A cabinet dryer condenses water on a cold metal sink inside a duct. This part brings the water out to a tray and keeps room air from coming in the same way.

Heights are measured up from the tray's rim:
- Drain spout: from 7 to 14 mm, with an opening of 11.4 x 4.4 mm that narrows by 0.1 mm. Above it a funnel opens out.
- Underside of the sink's 5 mm thick base: 34 mm, directly over the spout.

Needs:
- take drops from the sink and from the funnel
- fill the spout, so that water passes but little air
- never lift water back from a full tray
- stay in place unaided, near 0 °C and always damp

Annual need: 2,000.

Felt does all three jobs: it soaks up drops, carries them down, and blocks most of the air while it is wet. It is die cut from 5 mm sheet.

At 12 x 5 mm the strip is 0.6 mm larger than the spout each way, so it holds itself by its own squeeze.

Its length, 31.5 mm, comes from both ends. The top presses 0.5 mm into the sink's underside, so drops pass over without having to fall. The lower end stops about 3 mm above the tray's rim. It therefore never reaches the water and cannot draw it back up.

The lower end is cut to a blunt point, which gathers the water into drops at one place. The corners are rounded to 1 mm.

The part in FreeCAD (millimetres):

```python
"""Wick, drawn lying flat. Fitted, +y points up and the point at y = 0 is 3 mm above the tray's rim."""

import FreeCAD as App
import Part
from FreeCAD import Vector

WICK_T = 5
WICK_W = 12
WICK_L = 31.5
WICK = [(WICK_W / 2, WICK_L, 1), (-WICK_W / 2, WICK_L, 1), (-WICK_W / 2, 4, 1), (0, 0, 1), (WICK_W / 2, 4, 1)]


def extrude_outline(corners, height):
    """A polygon of corners (x, y, radius), extruded up from z = 0."""
    points = [Vector(x, y, 0) for x, y, radius in corners]
    solid = Part.Face(Part.makePolygon(points + points[:1])).extrude(Vector(0, 0, height))
    for x, y, radius in corners:
        if radius:
            middle = Vector(x, y, height / 2)
            edges = [e for e in solid.Edges if e.CenterOfMass.distanceToPoint(middle) < 1e-4]
            solid = solid.makeFillet(radius, edges)
    return solid


wick = extrude_outline(WICK, WICK_T)

result = wick
Part.show(result)
```
